- Holds a plough's hitch frame to its toolbar from behind, one on each side.
- The toolbar is a 101.6 mm square tube with 12 mm corner radii. Datum: its axis, and the plough's middle.
- Four M16 bolts come through from the front plate, at 223 and 293 mm from the middle, 62 mm above and below the axis. Each is tightened to about 22 kN.
- The sliding disc leg must stop against the outer end, at 337 mm.
- In work the frame pulls forward with 8.3 kN here and twists the tube by 0.9 kN m.
- It comes off with spanners; nothing is welded to it.
- 600 a year, used outdoors.

The bolts pass outside the tube, so they bend this plate over the tube's edges. The flat ends 38.8 mm from the axis, 23.2 mm short of the bolts. Two bolts there give 44 kN × 23.2 mm = 1.02 kN m across the plate's 135 mm width.

In 15.88 mm S355 that is about 180 MPa. A 12.7 mm plate would stand at 280 MPa before any work load, and nothing is welded to this one to stiffen it.

Work adds 8.3/4 + 0.9/0.124/2, or about 5.7 kN on the worst bolts. That is well below their 22 kN of tightening, so the joint stays closed.

The plate is 166 mm tall, which leaves 12.5 mm of metal beyond the 17 mm holes. Its outer end is straight, to stop the leg. It is laser-cut with 10 mm corners, and turned over it fits the other side.

The model, in FreeCAD:

```python
"""Backing plate, drawn lying flat: x runs from the plough's middle, y up from the toolbar's axis, z through the plate from one face."""

import FreeCAD as App
import Part
from FreeCAD import Vector

HEAVY = 15.88
HOLE_M16 = 17
CLAMP_X, CLAMP_HEIGHT, CLAMP_CORNER = (202, 337), 166, 10
CLAMP_BOLTS = [(x, z) for x in (223, 293) for z in (-62, 62)]
thickness = HEAVY

plate = Part.makeBox(
    CLAMP_X[1] - CLAMP_X[0],
    CLAMP_HEIGHT,
    thickness,
    Vector(CLAMP_X[0], -CLAMP_HEIGHT / 2, 0),
)
upright = [
    e for e in plate.Edges
    if abs(e.Vertexes[0].Z - e.Vertexes[1].Z) > thickness / 2
]
plate = plate.makeFillet(CLAMP_CORNER, upright)
holes = [
    Part.makeCylinder(HOLE_M16 / 2, thickness, Vector(x, y, 0))
    for x, y in CLAMP_BOLTS
]

result = plate.cut(Part.makeCompound(holes))
Part.show(result)
```
